- Job: keeps the coils of an eight-pole stepper motor off the steel. One goes into each end of the stack; the rear one also carries a terminal board.
- Datum: motor axis and the stack's end face. Stack 33 mm long, possibly one 0.5 mm sheet short.
- Slots between poles 45 degrees apart: poles 7 mm wide, shoe backs at 19.3 mm, slot backs at 25.3 mm from the axis; bore 35 mm.
- Coils: 56 wires of 0.41 mm a pole, needle-wound in place, heads up to 4.5 mm high. They must not slip into the bore.
- Board: underside at 5.8 mm, on eight pins 0.8 × 6 mm at radius 25.9 mm, midway between poles, tops at 7.8 mm. Wire ends are wrapped round the pins below the board.
- Room at the front end, which has no board or pins: octagon 26 mm to the flat, narrowing by 3 degrees, 7.5 mm high.
- Windings reach about 118 °C.
- 400,000 a year.

Heat and thin, long walls choose the material: glass-filled nylon, PA6-GF30, injection-moulded. One shape serves both ends, so one mould is enough; the posts at the front simply stay empty.

Eight liners reach 16.2 mm into the slots. Two facing tips stay 0.6 mm apart, and still 0.1 mm if a sheet is missing. The liner wall is 0.9 mm, and both its faces lean by half a degree, so it stays even while the part leaves the mould. Only in the slot's back corner is it thicker, up to 2.6 mm: there the post runs on down as a rib, which avoids an undercut below it but cools last.

Saddles 0.9 mm thick carry the wire over the pole ends with rounded edges. Horns 5.2 mm high stand between the 4.5 mm coil heads and the bore.

The outer rim is 5.8 mm high and carries the board. Above the posts it is cut away, so the needle can wrap the pins. The posts are 4.3 mm high with 0.75 mm holes, 2.5 mm deep. A 0.8 mm pin presses in and ends at 7.8 mm.

The part in CadQuery (millimetres):

```python
"""Insulator."""

import math
import cadquery as cq

LENGTH = 56
FRONT = 11  # front bell
REAR = 12  # rear bell
STACK = LENGTH - FRONT - REAR
POLES = 8
POLE_ANGLE = 360 / POLES
POLE_W = 7  # carries the magnet's flux and the coil's together
SHOE_BACK = 19.3  # from the axis
SLOT_BACK = 25.3  # from the axis
SLOT_R = 1
SLOT_CORNER_R = 1.5
DRAFT_IN = 3
LINER, LINER_PLAY = 0.9, 0.05  # an even wall, as thin as glass-filled nylon fills with safety, and its play at the stack's end
LINER_L, LINER_R = STACK / 2 - 0.3, 0.4  # the two insulators' tips stay apart in a stack that is a sheet short
DRAFT_PLASTIC = 0.5
LINED = LINER_PLAY + LINER  # from the steel to the winding room
RIM_H, RIM_T = 5.8, 0.95  # carries the terminal board
HORN_W, HORN_H, HORN_R = 12.8, 5.2, 2  # keeps the coil out of the bore
POST_AT, POST_D, POST_H = 25.9, 2.5, 4.3
RIM_TOP_W = 15  # of each side; above the posts the rim is cut away, for the needle to wrap their pins
PIN_D = 0.8
PIN_SUNK = 2.5
PIN_TIGHT = 0.05
COIL_R = 0.8


def polar(radius, angle):
    return radius * math.cos(math.radians(angle)), radius * math.sin(math.radians(angle))


def turned(point, angle):
    """A point (x, y, ...) turned about the axis."""
    c, s = polar(1, angle)
    return (point[0] * c - point[1] * s, point[0] * s + point[1] * c, *point[2:])


def across_slot(half):
    """Corners (x, y, radius) beside the pole on +x, followed by their mirror images beside the next pole."""
    return half + [turned((x, -y, r), POLE_ANGLE) for x, y, r in reversed(half)]


def slot_corner(flat, radius):
    return flat, flat * math.tan(math.radians(POLE_ANGLE / 2)), radius


def liner_corners(inset, radius):
    """A face of the liner, inset from the steel, from the edge of one horn round the slot to the edge of the next."""
    shoe, side, back = SHOE_BACK + inset, POLE_W / 2 + inset, SLOT_BACK - inset
    corners = across_slot([(shoe, HORN_W / 2, 0), (shoe, side, radius), (back, side, radius)])
    return corners[:3] + [slot_corner(back, SLOT_CORNER_R)] + corners[3:]


def rounded_polygon(corners):
    outline = cq.Wire.makePolygon([cq.Vector(x, y, 0) for x, y, _ in corners], close=True)
    for x, y, radius in corners:
        if radius:
            corner = min(outline.Vertices(), key=lambda v: math.dist(v.toTuple(), (x, y, 0)))
            outline = outline.fillet2D(radius, [corner])
    return outline


POLE_ANGLES = [k * POLE_ANGLE for k in range(POLES)]
POSTS = [polar(POST_AT, a + POLE_ANGLE / 2) for a in POLE_ANGLES]


def octagon(flat, radius):
    return rounded_polygon([turned(slot_corner(flat, radius), a) for a in POLE_ANGLES])


def flare(height, draft):
    return height * math.tan(math.radians(draft))


def drafted_down(outline, height, draft, top=0):
    """A solid that narrows downward from the outline at the top, its sharp corners kept sharp."""
    tip = outline.offset2D(-flare(height, draft), "intersection")[0]
    sections = [outline.translate((0, 0, top)), tip.translate((0, 0, top - height))]
    return cq.Workplane(obj=cq.Solid.makeLoft(sections))


def winding_room():
    """The inside of one slot's liner, open toward the bore; the post runs on down its corner as a rib."""
    mouth = across_slot([(SHOE_BACK - 1, HORN_W / 2, 0)])
    outline = rounded_polygon([mouth[0], *liner_corners(LINED, LINER_R), mouth[1]])
    rib = cq.Solid.makeCone(
        POST_D / 2,
        POST_D / 2 + flare(LINER_L, DRAFT_PLASTIC),
        LINER_L,
        cq.Vector(*POSTS[0], 0),
        cq.Vector(0, 0, -1),
    )
    return drafted_down(outline, LINER_L, DRAFT_PLASTIC).cut(cq.Workplane(obj=rib))


shoe, back = SHOE_BACK + LINED, SLOT_BACK - LINED
horn = (
    cq.Workplane("XY", origin=(shoe - RIM_T / 2, 0, 0))
    .rect(RIM_T, HORN_W)
    .extrude(HORN_H, taper=DRAFT_PLASTIC)
    .faces(">Z")
    .edges("|X")
    .fillet(HORN_R)
)
# carries the coil over the pole's end
saddle = (
    cq.Workplane("XY", origin=((shoe + back) / 2, 0, 0))
    .box(back - shoe + RIM_T, POLE_W + 2 * LINED, LINER, centered=(True, True, False))
    .faces(">Z")
    .edges("|X")
    .fillet(COIL_R)
)
# lines one slot to the middle of the stack
liner = drafted_down(
    rounded_polygon(liner_corners(LINER_PLAY, SLOT_R)), LINER_L, DRAFT_PLASTIC
).cut(winding_room())

# rim
insulator = (
    cq.Workplane("XY")
    .add(octagon(back + RIM_T, SLOT_CORNER_R))
    .toPending()
    .extrude(RIM_H, taper=DRAFT_PLASTIC)
    .cut(drafted_down(octagon(back + flare(RIM_H, DRAFT_PLASTIC), 0), RIM_H, DRAFT_PLASTIC, RIM_H))
)
posts = cq.Workplane("XY").pushPoints(POSTS).circle(POST_D / 2).extrude(POST_H, taper=DRAFT_PLASTIC)
# for the terminal pins
pins = (
    cq.Workplane("XY", origin=(0, 0, POST_H))
    .pushPoints(POSTS)
    .circle((PIN_D - PIN_TIGHT) / 2)
    .extrude(-PIN_SUNK)
)
insulator = insulator.union(posts).cut(pins)

# room to wrap them
wrapping_room = drafted_down(
    rounded_polygon(across_slot([(back - 1, RIM_TOP_W / 2, 0), (back + 3, RIM_TOP_W / 2, 0)])),
    RIM_H - POST_H,
    DRAFT_IN,
    RIM_H,
)
for angle in POLE_ANGLES:
    insulator = insulator.cut(wrapping_room.rotate((0, 0, 0), (0, 0, 1), angle))

for part in (saddle, horn, liner):
    for angle in POLE_ANGLES:
        insulator = insulator.union(part.rotate((0, 0, 0), (0, 0, 1), angle))

result = insulator
```
